- Closes an inspection hole through which a technician checks the tension of a toothed belt.
- Two per robot, so 120 a year.
- Datum: the flat top of the wrist casting, at the hole's axis.
- Hole: 20 mm bore through a 22 mm wall, with a 20° lead-in 2 mm deep at its mouth.
- The next hole, with the same closure, lies 34.4 mm away.
- Nothing loads it but its own weight and a stray hand. The wrist rolls over completely, so it must not fall out.
- Keeps out coolant mist and dust, 0 to 40 °C.
- Opened and shut by hand or with a screwdriver blade, without loose screws.

A plug with an O-ring seals and holds at once, so there are no screws to lose. The 19.9 mm spigot is 8 mm long, and its groove takes a 1.5 mm cord squeezed by 23%. The groove lies 3 to 5 mm down, below the hole's lead-in.

The head is 33 mm across, which leaves 1.4 mm to its neighbour. Only its inner 29 mm rests on the casting. The rim beyond stands 0.8 mm clear, so a blade goes under it.

Acetal doesn't mind coolant, and it won't scratch the paint or the bore. At 120 a year, turning from rod is cheaper than paying for a mould.

CAD program (build123d, mm):

```python
"""Top cap. It closes a hole through which a belt's tension is measured. Its O-ring holds it, and a blade goes under its rim."""

from build123d import *

EDGE = 0.5
CASE_BORE = 102
TOP_CAP = (33, 2, 20, 8)
TOP_CAP_LIP = (29, 0.8)
CAP_PLAY = 0.1
CARTRIDGE_D = 40
TRUNNION_D = 42
FLANGE_PILOT = (50, 6)
SPIGOT_RINGS = {"case": (99.5, 1.5, CASE_BORE), "cartridge": (36.5, 2, CARTRIDGE_D), "trunnion": (38.5, 2, TRUNNION_D), "cap": (17.5, 1.5, TOP_CAP[2]), "flange": (47.5, 1.5, FLANGE_PILOT[0])}


def outline(points, plane=Plane.XY, corner=0):
    """A closed sketch through the points, its corners rounded."""
    points = [tuple(p)[:2] for p in points]
    if sum(a[0] * b[1] - b[0] * a[1] for a, b in zip(points, points[1:] + points[:1])) < 0:
        points.reverse()
    with BuildSketch(plane) as sketch:
        Polygon(*points, align=None)
        if corner:
            fillet(sketch.vertices(), corner)
    return sketch.sketch


def half_section(start, *outside, bore=(), edge=EDGE):
    """Half the section of a round piece along z, from steps (diameter, up to), with its outside corners chamfered."""

    def flank(steps):
        points, z = [], start
        for d, to, *cone in steps:
            points += [(d / 2, to)] if cone else [(d / 2, z), (d / 2, to)]
            z = to
        return points

    corners = flank(outside) + flank(bore or [(0, outside[-1][1])])[::-1]
    corners = [Vector(p) for k, p in enumerate(corners) if p != corners[k - 1]]
    points = []
    for before, here, after in zip(corners[-1:] + corners, corners, corners[1:] + corners[:1]):
        back, on = before - here, after - here
        turn = on.normalized().cross(back.normalized()).Z
        if turn > 0.9 and here.X and edge and min(back.length, on.length) > 0.4:
            size = min(edge, 0.4 * back.length, 0.4 * on.length)
            points += [here + back.normalized() * size, here + on.normalized() * size]
        elif abs(turn) > 1e-6:
            points.append(here)
    return outline(points, Plane.XZ)


def turn(*steps, at=Location(), mode=Mode.ADD, **how):
    """Revolves a stepped section about the z axis of a frame."""
    revolve(at * half_section(*steps, **how), Axis(at), mode=mode)


def spigot_groove_size(ring, middle):
    """Root diameter, start and end of an O-ring's groove round a spigot: 23% squeeze."""
    _, cord, seat = SPIGOT_RINGS[ring]
    width = round(1.35 * cord, 1)
    return round(seat - 2 * 0.77 * cord, 1), middle - width / 2, middle + width / 2


def round_groove(root, start, end):
    turn(start, (root + 8, end), bore=[(root, end)], edge=0, mode=Mode.SUBTRACT)


head, high, spigot, deep = TOP_CAP
with BuildPart() as cap:
    turn(-deep, (spigot - CAP_PLAY, 0), TOP_CAP_LIP, (head, high))
    round_groove(*spigot_groove_size("cap", -deep / 2))

result = cap.part
```
